A hand-turned screw moves the plunger of a capacitor. This part carries that screw and limits the travel. Heights are from the flange it stands on.

- Below: a 27.45 mm register up to 2 mm, then an M27 × 1 male thread from 3.5 to 10 mm.
- Inside: a nut with a 25 mm flange rises until the flange's top is at 25 mm. There it must meet a stop that can be adjusted from outside.
- Above: the screw's shoulder sits at 39 mm on a thrust bearing, 8 × 16 × 5 mm. Its journal is 7.97 mm, and a circlip groove begins 8.2 mm below the shoulder.
- The screw pulls down with 100 N in use. A forced stop gives 450 N, up or down.
- The equipment leaves a 36 mm opening round it.
- 3,000 a year, in view of the user.

It is a cap with a roof: threaded to the body below, carrying the bearing above. 6061-T6 turns easily, takes threads and can be anodised for its visible surface.

The body is 30 mm across, inside the 36 mm opening. The 26 mm bore clears the nut's flange by 0.5 mm all round and leaves a 2 mm wall. The M27 × 1 thread takes hold first, and a 27.5 mm register centres the part over the last 2 mm.

The roof is 8 mm thick, so the circlip's groove starts 0.2 mm below it and the screw turns freely. The bearing sinks 5 mm into it, and its seat is 0.2 mm wider than the bearing, which can so centre itself, while the 8 mm hole guides the journal. The 3 mm left below carries 450 N at under 5 MPa of shear. Two M3 threads through the roof, 22.2 mm apart, take long set screws as stops. They are reached from the top and meet the nut's flange near its rim. Their holes reach 12.6 mm from the axis and would notch the rim of a 25 mm top face by 0.1 mm, in view of the user. The top face is therefore 27 mm across, which leaves 0.9 mm outside the threads.

The part in OpenSCAD (millimetres):

```openscad
// Housing.

$fn = 96;

LOOSE = 0.2;
FINE = 1;
SPIGOT_D = 27;
REGISTER_D = 27.5;  // centres the housing on the body below
REGISTER_H = 2;
SCREW_D = 8;
BEARING_D = 16;  // thrust ball bearing F8-16M
BEARING_W = 5;
HOUSING_D = 30;
HOUSING_H = 39;
HOUSING_TOP_D = 27;  // leaves 0.9 outside the stop screws' threads
HOUSING_CHAMFER_H = 4;
HOUSING_THREAD_L = 12;
HOUSING_ROOF = 8;
STOP_PCD = 22.2;
GRUB_D = 3;
EDGE = 0.3;  // broken edges
HOUSING_BORE = SPIGOT_D - FINE;
eps = 0.01;

module housing() {
    difference() {
        rotate_extrude()
            polygon([
                [0, 0],
                [HOUSING_D / 2 - EDGE, 0],
                [HOUSING_D / 2, EDGE],
                [HOUSING_D / 2, HOUSING_H - HOUSING_CHAMFER_H],
                [HOUSING_TOP_D / 2, HOUSING_H],
                [0, HOUSING_H]
            ]);

        translate([0, 0, -eps]) {
            cylinder(d = HOUSING_BORE, h = HOUSING_H - HOUSING_ROOF + eps);
            cylinder(d = SPIGOT_D, h = HOUSING_THREAD_L + eps);
            cylinder(d = REGISTER_D, h = REGISTER_H + FINE + eps);

            // the hole guides the screw; the bearing centres itself
            cylinder(d = SCREW_D, h = HOUSING_H + 2 * eps);
            for (a = [0, 180])
                rotate([0, 0, a])
                    translate([STOP_PCD / 2, 0, 0])
                        cylinder(d = GRUB_D, h = HOUSING_H + 2 * eps);
        }
        translate([0, 0, HOUSING_H - BEARING_W])
            cylinder(d = BEARING_D + LOOSE, h = BEARING_W + eps);
    }
}

housing();
```
